Top plate of a rider truck's drive frame, 50 a year. Datum: centre x = 0, battery box front y = 0, floor z = 0.

Upper face z = 870. It is welded onto side walls, outer faces x = ±334, y = 430 to 894, and a bulkhead, y = 420 to 430. The rising box reaches y = 311, and its linkage cheeks rise to z = 806 under the front of this plate; stay 25 clear of both. At full lift the box's battery leads, x = 285 to 307, reach y = 347 at this plate's height.

Positions x/y:
- Tiller 0/700: Ø44 way, four M8 on radius 52 at 45°; sensor M4 ±34/700
- Key Ø22.3: 160/865
- Guard posts, welded on, ±278/915, 95 N m each; cowls Ø4.5 ±254/865, ±278/865
- Stop towers M6: ±267/493, ±299/493
- Beacon M6: 192/378, 192/414
- Clips M6: 0/824, ±170/824, ±90/564, 85/679
- Saddles M5: -72/379, -14/379, 20/379, 85/600
- Posts M8: 270/408, -205.5/396
- Aerials M12 x 1: 130/470, 182/445
- Inertial unit M4: -256/376, -256/424
- Grommets Ø20: ±283/560; Ø14: -256/400, 215/396, 289/380, -305/445, 30/878

Everything mounts on one flat face, so I make it from one 6 mm S355 sheet, laser-cut, folded, then drilled and tapped.

The plate runs from y = 355 to 940. That leaves 44 mm to the rising box and gives the guard posts a footing behind the side walls. Their 95 N m bends that overhang, which is to be load-tested. In front it overhangs the bulkhead by 65 mm, and there I fold the edge down by 36 mm. The lip stiffens the overhang and gives a rounded edge, with an 8 mm inside radius. It ends 28 mm above the raised cheeks. The battery leads hang only 8 mm in front of it at full lift and pass back beneath it, and a square lower edge can chafe them: so I round that edge to 2 mm, front and back, before the plate is welded in.

Stop towers, beacon bracket and cable clips get threads in the plate: M6 in 6 mm is one full diameter and saves nuts among the cables. Tiller base and posts have threads of their own, so their M8 screws pass through 9 mm holes from below.

The front corners are set in by 12 mm, and the rear ones have a 15 mm radius.

CAD program (OpenSCAD, mm):

```openscad
// Console.

$fn = 96;
eps = 0.01;

SIDES = [-1, 1];  // left, right

// clearance holes
CLEAR_M4 = 4.5;
CLEAR_M5 = 5.5;
CLEAR_M8 = 9;

function polar(r, angle, centre = [0, 0]) = centre + r * [cos(angle), sin(angle)];

function circle_of(r, count, first = 0, centre = [0, 0]) =
    [for (k = [0 : count - 1]) polar(r, first + 360 * k / count, centre)];

FRAME_W = 668;
BULK_Y = 420;
CONSOLE_Z = 870;
CONSOLE_T = 6;
CONSOLE_Y = [355, 940];
CONSOLE_LIP = 834;
TILLER_Y = 700;
TILLER_BOLTS = circle_of(52, 4, 45);
GUARD_X = 266;
GUARD_PIVOT = [915, 925];
COWL_SCREWS = [[-12, -50], [12, -50]];
BEACON_Y = 396;
BEACON_X = [-198, 172];
SADDLES = [[-72, 379], [-14, 379], [20, 379], [85, 600]];
IMU = [-256, 400];
RADIO_POST = [270, 408];
RADIO_X = 289;
WHIP = [130, 470];
BLADE = [182, 445];
KEY = [160, 865];
BOX_X = 283;
BOX_Y = 540;
TOWER_SCREWS = [[-16, -47], [16, -47]];
CONSOLE_WAYS = [  // x, y, diameter
    [-BOX_X, 560, 20],
    [BOX_X, 560, 20],
    [IMU[0], IMU[1], 14],
    [215, BEACON_Y, 14],
    [RADIO_X, RADIO_POST[1] - 28, 14],
    [-305, 445, 14],
    [30, 878, 14]
];
SENSOR_SCREWS = [for (s = SIDES) [s * 34, TILLER_Y]];
IMU_SCREWS = [for (s = SIDES) [IMU[0], IMU[1] + s * 24]];
BEACON_POST = [BEACON_X[0] - 7.5, BEACON_Y];
BEACON_SCREWS = [for (s = SIDES) [BEACON_X[1] + 20, BEACON_Y + s * 18]];
CLIP_OFF = 24;
LOOM_Y = 800;
PUMP_LOOM_Y = 540;
PHASE_CLIP = [85, 655];
TOP_CLIPS = concat(
    [for (x = [-170, 0, 170]) [x, LOOM_Y + CLIP_OFF]],
    [for (s = SIDES) [s * 90, PUMP_LOOM_Y + CLIP_OFF]],
    [[PHASE_CLIP[0], PHASE_CLIP[1] + CLIP_OFF]]
);

half = FRAME_W / 2;
front = CONSOLE_Y[0];
rear = CONSOLE_Y[1];
low = CONSOLE_Z - CONSOLE_T;
bend_r = 8;     // inside of the bend
lip_r = 2;
corner_r = 15;

// Points of an arc, both ends included.
function arc(centre, r, from, to) =
    let (steps = ceil($fn * abs(to - from) / 360))
    [for (k = [0 : steps]) polar(r, from + (to - from) * k / steps, centre)];

// Corners of an outline that is symmetric in x.
function both_sides(points) = concat(
    points,
    [for (i = [len(points) - 1 : -1 : 0]) [-points[i][0], points[i][1]]]
);

function moved_by(points, centre) = [for (p = points) centre + p];

// Section of the bent sheet, in (y, z).
module folded() {
    bend = [front + CONSOLE_T + bend_r, low - bend_r];
    polygon(concat(
        [[rear + eps, CONSOLE_Z]],
        arc(bend, bend_r + CONSOLE_T, 90, 180),
        // the lip's lower edge, which the battery leads may touch
        arc([front + lip_r, CONSOLE_LIP + lip_r], lip_r, 180, 270),
        arc([front + CONSOLE_T - lip_r, CONSOLE_LIP + lip_r], lip_r, 270, 360),
        arc(bend, bend_r, 180, 90),
        [[rear + eps, low]]
    ));
}

// The console seen from above.
module outline() {
    polygon(both_sides(concat(
        [[half - 12, front - eps], [half - 12, BULK_Y - 12], [half, BULK_Y]],
        arc([half - corner_r, rear - corner_r], corner_r, 0, 90)
    )));
}

module through(points, d) {
    for (p = points)
        translate([p[0], p[1], low - eps])
            cylinder(d = d, h = CONSOLE_T + 2 * eps);
}

module console() {
    difference() {
        intersection() {
            rotate([90, 0, 90])
                linear_extrude(FRAME_W + 2, center = true)
                    folded();
            translate([0, 0, CONSOLE_LIP - 1])
                linear_extrude(60)
                    outline();
        }
        for (way = concat(CONSOLE_WAYS, [[0, TILLER_Y, 44], [KEY[0], KEY[1], 22.3]]))
            through([way], way[2]);
        through(moved_by(TILLER_BOLTS, [0, TILLER_Y]), CLEAR_M8);
        through([RADIO_POST, BEACON_POST], CLEAR_M8);
        through(SADDLES, CLEAR_M5);
        through([WHIP, BLADE], 12);
        for (s = SIDES) {
            through(moved_by(COWL_SCREWS, [s * GUARD_X, GUARD_PIVOT[0]]), CLEAR_M4);
            through(moved_by(TOWER_SCREWS, [s * BOX_X, BOX_Y]), 6);
        }
        through(concat(BEACON_SCREWS, TOP_CLIPS), 6);
        through(concat(IMU_SCREWS, SENSOR_SCREWS), 4);
    }
}

console();
```
